The lift arm of a glass lifter is a 70 mm square steel tube. On each side, 20 mm away from it, stands a 12 mm steel cheek that carries the pivots. Something must fill that gap and make tube and cheeks one piece: two per lifter, 600 a year.

Datum is the centre of the tube's root end. The cheek runs beside the tube for 108 mm and is as high as the tube, except that its top slopes down over the first 20 mm, to 4 mm below the tube's at the root end. A 20 mm axle crosses everything 60.3 mm along and 2.8 mm below the tube's axis. The link on its end pulls with 16 kN a side. The cheek also takes 12.8 kN from a second pivot, 40 mm ahead of the tube. The axle's hole must line up through all the layers.

I fill the gap with solid flat bar: S355, 70 x 20 mm, sawn 108 mm long. It matches the tube's height and the whole overlap, so the welds are as long as they can be.

The bar has 3 mm rounded edges. Against the flat cheek and the tube's own round corners they leave a seam along the top and bottom, and the weld lies in it without any bevelling. Where the cheek's top slopes down, the seam runs out and the weld goes on as a fillet along the cheek's edge.

Solid bar also supports the axle. Cheek, spacer and tube wall together offer 12 + 20 + 4 = 36 mm, so 16 kN gives 16,000 / (20 x 36) = 22 MPa in the hole on average. A hollow filler would leave the axle bridging the gap.

The 20 mm hole is reamed after welding, in one pass through the complete arm. That is the only way to be sure that all the layers line up. The model shows the hole finished: until the arm is welded, every layer has an 18 mm hole, which is then bored out to 19.7 mm for the reamer.

The model, in FreeCAD:

```python
"""Arm spacer. Round-edged flat bar: the welds to the tube and the cheek lie in the seams that its edges leave.

The origin is the centre of the spacer's own root end, 45 mm to the side of the tube's. x runs along the tube and z is up.
"""

import FreeCAD as App
import Part
from FreeCAD import Vector

CHEEK_V = 55
OUTER_HEAD = Vector(200, 310, 0)
JOURNAL_D = 20
ARM = 70
ARM_ROOT = Vector(140, 317, 0)
ARM_DROOP = 4
ARM_CHEEK_END, SPACER_R = 108, 3


def on_arm(at):
    """A point of the lifter's side view in the arm's own coordinates: along the tube from its root end, and above its axis."""
    return App.Rotation(Vector(0, 0, 1), ARM_DROOP).multVec(at - ARM_ROOT)


ARM_AXLE_AT = on_arm(OUTER_HEAD)
SPACER = (CHEEK_V - ARM / 2, ARM)

width, height = SPACER
spacer = Part.makeBox(ARM_CHEEK_END, width, height, Vector(0, -width / 2, -height / 2))
long_edges = [e for e in spacer.Edges if abs(e.Length - ARM_CHEEK_END) < 1e-6]
spacer = spacer.makeFillet(SPACER_R, long_edges)

journal_hole = Part.makeCylinder(
    JOURNAL_D / 2, 2 * ARM, Vector(ARM_AXLE_AT.x, -ARM, ARM_AXLE_AT.y), Vector(0, 1, 0)
)
spacer = spacer.cut(journal_hole)

result = spacer
Part.show(result)
```
